- Runs the neutral of a 530 A tap-off box from its plug jaw to the cable terminal. Allow 530 A continuous, in air at 65 °C.
- Datum: plug jaw centre; distances left and down.
- Plug jaw: two fingers, 32 mm wide, 10 mm apart at the root, on two M6 bolts 10 mm in front of and behind the centre.
- Terminal: a copper angle with a 40 mm wide leg, bolted on with M12 at 330 mm left, 66 mm down.
- Four insulating posts, M6, at 134, 213, 265 and 317 mm left, 66 mm down. Their tops lie 20 mm behind the jaw bolts' centre.
- A meter lead, M5 lug, is fitted from the door side at 290 mm left.
- A plastic wall at 38 to 42 mm has a 12.2 mm slot for the link.
- Neighbours: L3 runs 42 mm above and earth 42 mm below. Both turn down at 45 degrees from 54 mm left. L3 is ahead of the fuses, with 50 kA behind it. Keep 8 mm of air.
- 500 a year.

This is a long conductor between unfused L3 and earth, held by its posts. A 40 x 10 mm bar of ETP copper gives 530 / 400 = 1.3 A/mm². It stands on edge, so that it fits the slot and the jaw.

It steps down 66 mm through two 45 degree bends of 15 mm inside radius. The first corner is at 54 mm, level with those of its neighbours. The three slopes then run parallel, with 42 / √2 - 10 = 19.7 mm of air between them. The second bend ends before the first post's thread.

The M6 threads for the posts go 16 mm into the rear edge, and the meter lead's M5 thread goes into the front edge. The 13.5 mm terminal hole is 20 mm from the end, in the middle of a 40 mm square. The last post is 13 mm further in, which leaves about 4 mm of copper between the two holes.

The bar is tinned for its joints and epoxy coated elsewhere. A dropped screw could otherwise bridge it to unfused L3.

CAD program (OpenSCAD, mm):

```openscad
// Neutral link. x runs right, y up and z toward the door; the plug jaw's centre is at [290, -42, 0].

$fn = 96;
eps = 0.01;

M6_HOLE = 6.6;
BAR_H = 40;
BAR_T = 10;
BAR_R = 15;  // inside radius of the bends
PLUG_X = 290;
PLUG_PITCH = 42;
CRANK_X = 236;
PLUG_Y = -PLUG_PITCH;
NEUTRAL_Y = -108;
NEUTRAL_END = -60;
TERMINAL_D = 13.5;
POST_IN = 33;
POST_D = 6;
TAP_D = 5;
TAP_DEPTH = 16;
NEUTRAL_POSTS_X = [NEUTRAL_END + POST_IN, 25, 77, 156];
NEUTRAL_TAP_X = 0;
FINGER_W = 32;
JAW_BOLTS = [-10, 10];

CRANK_ANGLE = 45;
BEND_R = BAR_R + BAR_T / 2;  // at the middle line
SETBACK = BEND_R * tan(CRANK_ANGLE / 2);

function arc(c, r, from, to, n = 12) =
    [for (i = [0:n]) let (a = from + (to - from) * i / n) c + r * [cos(a), sin(a)]];

// One edge of the strip, d to the side of its middle line, from the plug jaw to the bar end.
function edge(d) = concat(
    [[PLUG_X + FINGER_W / 2, PLUG_Y + d]],
    arc([CRANK_X + SETBACK, PLUG_Y - BEND_R], BEND_R + d, 90, 90 + CRANK_ANGLE),
    arc([CRANK_X - abs(NEUTRAL_Y - PLUG_Y) - SETBACK, NEUTRAL_Y + BEND_R],
        BEND_R - d, CRANK_ANGLE - 90, -90),
    [[NEUTRAL_END, NEUTRAL_Y + d]]
);

// The strip, cranked at 45 degrees.
module folded() {
    near = edge(-BAR_T / 2);
    linear_extrude(BAR_H, center = true)
        polygon(concat(edge(BAR_T / 2), [for (i = [len(near) - 1:-1:0]) near[i]]));
}

// A hole through the thickness of the bar.
module cross_hole(d, x, y, z = 0) {
    translate([x, y, z])
        rotate([90, 0, 0])
            cylinder(d = d, h = BAR_T + 2 * eps, center = true);
}

difference() {
    folded();

    for (z = JAW_BOLTS)
        cross_hole(M6_HOLE, PLUG_X, PLUG_Y, z);

    for (x = NEUTRAL_POSTS_X)
        translate([x, NEUTRAL_Y, -BAR_H / 2 - eps])
            cylinder(d = POST_D, h = TAP_DEPTH + eps);

    translate([NEUTRAL_TAP_X, NEUTRAL_Y, BAR_H / 2 - TAP_DEPTH])
        cylinder(d = TAP_D, h = TAP_DEPTH + eps);

    cross_hole(TERMINAL_D, NEUTRAL_END + BAR_H / 2, NEUTRAL_Y);  // DIN 43673 bar end 40
}
```
